Between a robot's wrist and its 350 A welding torch sits a part that holds the torch, up to 59 N with its centre 100 mm from the wrist's face and 100 from its axis, and keeps the welding current out of the wrist; 200 a year. The wrist's steel face is 70 mm across, with a 55 mm register ring 3 high, six M4 threads on a 62 mm circle from 15° at 60° steps, and a 4 mm ceramic pin at 45° on that circle, standing 15 mm proud. The torch has a live flange 74 mm across and 3 thick, with holes for four M4 screws on the same circle at 105°, 165°, 285° and 345° and one for the pin, and a live socket 21.9 mm across reaching 15 mm behind it into a steel recess 45 wide and 5 deep.

No screw may touch both sides, so each side gets its own. The wrist's six sit in 7.5 mm counterbores, 9 deep, and their heads end 5 mm below the live flange that closes the pockets. The torch's four go into blind M4 threads 9.5 deep, with 1.5 mm of material left under the drill's point.

That sets the thickness at 13 mm. The torch's socket then reaches 2 mm into the steel recess and stays 3 mm off its floor. The ceramic pin passes right through a reamed hole and still enters the torch's flange by 2 mm, so it clocks both without bridging them.

Phenolic laminate insulates and holds threads well enough: the torch's 59 N × 141 mm = 8.3 N m pulls the worst screw with less than 200 N. The disc is 74 mm across, with a 22 mm bore for the socket and a recess 3.5 deep over the register ring. It is turned from a blank of 15 mm sheet, and the holes are milled and tapped. In sheet the threads cross the layers; in rod they would run along them and could split the disc.

CAD program (FreeCAD, mm):

```python
"""Torch adapter."""

import math
import FreeCAD as App
import Part
from FreeCAD import Vector


def polar(radius, angle, at=(0, 0)):
    return at[0] + radius * math.cos(math.radians(angle)), at[1] + radius * math.sin(math.radians(angle))


def ring(circle, count, first=0, at=(0, 0)):
    """Spots on a bolt circle."""
    return [polar(circle / 2, first + 360 * k / count, at) for k in range(count)]


PITCH = {3: 0.5, 4: 0.7, 5: 0.8, 6: 1, 8: 1.25, 10: 1.5, 12: 1.75, 16: 2, 20: 2.5}
CLEAR = {3: 3.4, 4: 4.5, 5: 5.5, 6: 6.6, 8: 9, 10: 11, 12: 13.5, 16: 17.5}
TAP_RUNOUT = 2  # pitches of drilled hole under a blind thread
DRILL_POINT = 140
TOOL_PILOT = 55
TOOL_BOLTS = ring(62, 6, 15)
TOOL_PIN_AT, TOOL_PIN = [polar(31, 45)], (4, 20)  # it clocks adapter and torch, and is ceramic so as not to bridge the adapter
TORCH_ADAPTER_T = 13
TORCH_ADAPTER_D = 74
ADAPTER_SEAT = 4
TORCH_BOLTS = [polar(31, angle) for angle in (105, 165, 285, 345)]
TORCH_ADAPTER = [(TOOL_PILOT, 0, 0.3), (TORCH_ADAPTER_D, 0, 2), (TORCH_ADAPTER_D, TORCH_ADAPTER_T, 0.5), (22, TORCH_ADAPTER_T, 0.3), (22, 3.5, 0), (TOOL_PILOT, 3.5, 0)]


def chamfered(steps):
    """A turned section (diameter, height, chamfer) as points beside the z axis."""
    corners = [Vector(d / 2, 0, height) for d, height, size in steps]
    points = []
    for k, here in enumerate(corners):
        size = steps[k][2]
        if size:
            before = (here - corners[k - 1]).normalize()
            after = (corners[(k + 1) % len(corners)] - here).normalize()
            points += [here - before * size, here + after * size]
        else:
            points.append(here)
    return points


def turned(steps):
    points = chamfered(steps)
    face = Part.Face(Part.makePolygon(points + points[:1]))
    return face.revolve(Vector(0, 0, 0), Vector(0, 0, 1), 360)


def bores(spots, d, depth):
    """Flat-ended cutters, down from the top face."""
    return [Part.makeCylinder(d / 2, depth, Vector(x, y, TORCH_ADAPTER_T - depth)) for x, y in spots]


def taps(spots, d, depth):
    """Cutters for blind threads, down from the top face, each with its drilled core below."""
    core = d - PITCH[d]
    bottom = -depth - TAP_RUNOUT * PITCH[d]
    tip = bottom - core / 2 / math.tan(math.radians(DRILL_POINT / 2))
    tool = turned([(0, 0, 0), (d, 0, 0), (d, -depth, 0), (core, -depth, 0), (core, bottom, 0), (0, tip, 0)])
    return [tool.translated(Vector(x, y, TORCH_ADAPTER_T)) for x, y in spots]


result = turned(TORCH_ADAPTER)
for tool in (bores(TOOL_BOLTS, CLEAR[4], TORCH_ADAPTER_T)
             + bores(TOOL_BOLTS, 7.5, TORCH_ADAPTER_T - ADAPTER_SEAT)
             + taps(TORCH_BOLTS, 4, 9.5)
             + bores(TOOL_PIN_AT, TOOL_PIN[0], TORCH_ADAPTER_T)):
    result = result.cut(tool)
result = result.removeSplitter()
Part.show(result)
```
